- Holds one hook of the extension spring that steers a vehicle's front fork.
- Stands upright on a flat steel lever, 8 mm thick and 28 mm wide, on the lever's centre line; welded there.
- The spring has 6 mm wire and is 52 mm across. Its centre line runs 32 mm above the lever's top face.
- Pull: up to 860 N, square to the post. Its direction swings as the lever turns through 90°.
- The hook must neither ride up nor slip off when the spring shortens quickly.
- One per vehicle, 300 vehicles a year.

The pull acts 32 mm above the weld, so the foot sees 860 × 32 = 27.5 N m. A 16 mm round bar takes that at 68 MPa and leaves 6 mm on each side of the lever for the weld. I turn it from S235, which welds well to the lever, and it is zinc plated together with it.

A groove centred at 32 mm holds the hook. It is 6.5 mm wide for the 6 mm wire and turned down to 11 mm. The hook can therefore swing round with the lever but cannot climb. Above the groove the full 16 mm returns as a head, up to a total height of 39 mm, with a 1 mm chamfer that helps the hook over. At this height the spring's coils clear the lever by 6 mm.

CAD program (build123d, mm):

```python
"""Lever post."""

from build123d import *

EDGE = 0.5  # lead-in on turned pieces
FORK_T = 8
HOUSING_TOP = 295
SHIM_T = 1
LEVER_Z = HOUSING_TOP + SHIM_T
SPRING_Z = 336
POST_D, POST_NECK, POST_GROOVE, POST_HEAD = 16, 11, 6.5, 7


def outline(points, radius=0):
    with BuildSketch(mode=Mode.PRIVATE) as sketch:
        with BuildLine():
            Polyline(points, close=True)
        make_face()
        if radius:
            fillet(sketch.vertices(), radius)
    face = sketch.face()
    return face if face.normal_at().Z > 0 else -face


def half_section(*points, edge=EDGE):
    """The section of a round piece through (diameter, z) points, anticlockwise, with its square outside corners chamfered."""
    ring, broken = [Vector(d / 2, z) for d, z in points], []
    for before, corner, after in zip(ring[-1:] + ring, ring, ring[1:] + ring[:1]):
        coming, going = corner - before, after - corner
        if edge and corner.X > 0 and coming.normalized().cross(going.normalized()).Z > 0.999 and min(coming.length, going.length) > 2 * edge:
            broken += [corner - coming.normalized() * edge, corner + going.normalized() * edge]
        else:
            broken.append(corner)
    return Plane.XZ * outline(broken)


def spring_post_section(groove_z):
    low, high = groove_z - POST_GROOVE / 2, groove_z + POST_GROOVE / 2
    top = groove_z + POST_HEAD
    return half_section((0, 0), (POST_D, 0), (POST_D, low), (POST_NECK, low), (POST_NECK, high), (POST_D, high), (POST_D, top - 1), (POST_D - 2, top), (0, top), edge=0)


with BuildPart() as post:
    revolve(spring_post_section(SPRING_Z - LEVER_Z - FORK_T), Axis.Z)

result = post.part
```
